A rolling diaphragm separates oil from air in a glider's reservoir. This part holds the diaphragm's flat middle against the piston.

- Piston crown: acetal, 122 mm diameter, with a central boss 16 mm across and 1 mm high.
- Diaphragm: fabric-backed rubber, 1 mm thick. The bead round its centre eye is 1.25 mm thick and seals when squeezed to the boss's height.
- An M8 stud stands 13 mm above the crown and takes a nut 6.8 mm high.
- The oil side is a 130 mm bore, in which the diaphragm folds back along the piston's side.
- At one end of the stroke this part is the stop. It meets a flat floor that has a 20 mm hole in its middle, with up to about 0.9 kN.
- It lies in oil all its life and must not cut the rubber.
- Yearly need: 40.

A small washer would seal the eye but leave most of the diaphragm free to lift off the crown when the pump draws oil. I make the disc the piston's full 122 mm, so the flat part is held right out to where the fold begins.

It clamps down on the 1 mm boss, which fixes the squeeze of the bead as long as the nut doesn't crush it. The boss is acetal, with 144 mm² under the disc: a usual M8 torque of 16 N m would press on it with 10 kN, or 69 MPa, which is about its yield. So the nut is tightened to 1.5 N m only, for 0.9 kN or 6.5 MPa. So light a grip on acetal, which creeps, wouldn't keep the nut from working loose, so its thread takes a medium thread locker. The disc is 3.04 mm thick. With the boss and the nut that uses 10.8 of the stud's 13 mm. At the end of the stroke it lies flat on the reservoir's floor, with the piston's crown behind it, so the stop force only presses it between two faces.

A plain disc with an 8.5 mm hole is quickest to cut by laser from 6061 sheet. The laser leaves a sharp edge exactly where the rubber bends, so the disc is tumbled to round it, then anodised.

CAD program (CadQuery, mm):

```python
"""Retainer."""

import cadquery as cq

PISTON_R = 61
RETAINER_T = 3.04
CLEAR = {2: 2.4, 3: 3.4, 4: 4.5, 5: 5.5, 6: 6.6, 8: 8.5}

disc = cq.Workplane("XY").circle(PISTON_R).circle(CLEAR[8] / 2).extrude(RETAINER_T)

result = disc
```
